- Datum: seat on the swivel plate, and steering axis.
- Job: inner race of the slewing bearing between an AGV and its steered drive unit.
- Balls: 41 of 12 mm on a 191 mm circle, 16 mm over the seat, in four-point contact. Outer ring's bore 192 mm.
- The balls' filling hole is closed by a 13 mm radial plug at 0°, held by a vertical 4 mm pin at radius 82 mm.
- Plate: spigot 131.9 mm, 2 mm high; fourteen M8 threads on 160 mm, every 22.5° except 0° and 180°. Grease arrives at radius 82 mm, 168.75°.
- Cable cover on top: six M5 screws on 144 mm from 0°, reaching 5 mm in.
- A seal lip runs on the top face at radius 92 to 93 mm.
- Vehicle's plate: 36 mm over the seat.
- Load: 14.7 kN down; at peak 1.3 kN m tipping, and sideways 4.35 kN from the traction drive and 8.7 kN from the steering pinion, up to 11 kN together. 400 a year.

Load and tipping put about 14,715 / (41 × 0.707) + 4 × 1,304 / (0.191 × 41 × 0.707) = 1.45 kN on the worst ball, before the side load. The 11 kN sideways, if each ball takes its share on one diagonal only, adds up to 4 × 11,000 / (41 × 0.707) = 1.52 kN, so the race must bear 2.97 kN a ball. That needs a hard race on a tough body, so the ring is turned from 42CrMo4, and only the race is hardened and ground.

The race is two arcs of 6.25 mm radius, offset 0.16 mm, so each ball touches at 45°. Outside diameter is 190 mm, which leaves 1 mm to the outer ring.

The M8 heads are sunk 9 mm. Their counterbores end above the race, and only the 9 mm holes pass behind it, with 4.9 mm of steel between. At 33.5 mm high, the ring stays 2.5 mm under the vehicle's plate.

The 132 mm bore centres on the spigot and leaves the middle open for cables. A 4 mm hole from below meets a 3 mm radial one at ball height to grease the race.

The model, in CadQuery:

```python
"""Inner ring."""

import math
import cadquery as cq

PLATE_Z = 270  # underside of the swivel plate
LEAD = 0.5  # lead-in chamfer
PITCH = {2: 0.4, 4: 0.7, 5: 0.8, 6: 1, 8: 1.25, 10: 1.5, 12: 1.5, 22: 1, 24: 1.5, 30: 1.5}  # fine from M12 on
CLEAR = {5: 5.5, 6: 6.6, 8: 9}
DISC_T = 14
NIPPLE_R = 82
NIPPLE_ANGLE = 168.75
GREASE_WAY = 3
INNER_D, INNER_BORE, INNER_H = 190, 132, 33.5
INNER_Z = PLATE_Z + DISC_T
INNER_PCD, INNER_SPOT, INNER_SINK = 160, 16, 9
INNER_ANGLES = [22.5 * k for k in range(16) if k % 8]  # two places are free, and the filler plug takes one
BALL_CIRCLE = 191
BALL_Z = 300
RACE_R, RACE_OFFSET = 6.25, 0.16  # gothic arch, for contact at 45 degrees
FILLER_D = 13
FILLER_PIN = (4, 30)
FILLER_PIN_R = 82
STAR_TIPS = 6
STAR_PCD = 144


def polar(radius, angle):
    return radius * math.cos(math.radians(angle)), radius * math.sin(math.radians(angle))


def circle_of(diameter, count, start=0):
    return [polar(diameter / 2, start + 360 * k / count) for k in range(count)]


def tap(work, size, depth):
    """A blind thread, drilled two and a half pitches deeper."""
    return work.cboreHole(size - PITCH[size], size, depth, depth + 2.5 * PITCH[size])


def race(z):
    """The balls' groove: two arcs a side, which meet in a point."""
    reach = math.sqrt(RACE_R**2 - RACE_OFFSET**2) - RACE_OFFSET
    middle = (RACE_R - RACE_OFFSET * math.sqrt(2)) / math.sqrt(2)
    return (
        cq.Workplane("XZ", origin=(0, 0, z))
        .moveTo(BALL_CIRCLE / 2, -reach)
        .threePointArc((BALL_CIRCLE / 2 - middle, -middle), (BALL_CIRCLE / 2 - reach, 0))
        .threePointArc((BALL_CIRCLE / 2 - middle, middle), (BALL_CIRCLE / 2, reach))
        .close()
        .revolve(360, (0, 0, 0), (0, 1, 0))
    )


INNER_POINTS = [polar(INNER_PCD / 2, angle) for angle in INNER_ANGLES]
STAR_POINTS = circle_of(STAR_PCD, STAR_TIPS)
STAR_THREAD, NIPPLE_AT, GREASE_RISE = 6, polar(NIPPLE_R, NIPPLE_ANGLE), BALL_Z - INNER_Z + GREASE_WAY

ring = (
    cq.Workplane("XY")
    .circle(INNER_D / 2)
    .circle(INNER_BORE / 2)
    .extrude(INNER_H)
    .edges(cq.selectors.RadiusNthSelector(-1))
    .chamfer(LEAD)
    .edges(cq.selectors.RadiusNthSelector(0))
    .chamfer(0.8)
    .cut(race(BALL_Z - INNER_Z))
)

ring = (
    ring.faces(">Z")
    .workplane(origin=(0, 0, INNER_H))
    .pushPoints(INNER_POINTS)
    .cboreHole(CLEAR[8], INNER_SPOT, INNER_SINK)
)
ring = tap(ring.pushPoints(STAR_POINTS), 5, STAR_THREAD)
ring = ring.pushPoints([(FILLER_PIN_R, 0)]).hole(FILLER_PIN[0])

# the balls go in here
filler = cq.Workplane("YZ", origin=(0, 0, BALL_Z - INNER_Z)).circle(FILLER_D / 2).extrude(INNER_D / 2)

# grease comes up from the plate and out to the race
grease_up = cq.Workplane("XY", origin=(*NIPPLE_AT, 0)).circle((GREASE_WAY + 1) / 2).extrude(GREASE_RISE)
grease_out = (
    cq.Workplane("YZ", origin=(NIPPLE_R, 0, BALL_Z - INNER_Z))
    .circle(GREASE_WAY / 2)
    .extrude(INNER_D / 2 - NIPPLE_R)
    .rotate((0, 0, 0), (0, 0, 1), NIPPLE_ANGLE)
)

result = ring.cut(filler).cut(grease_up).cut(grease_out)
```
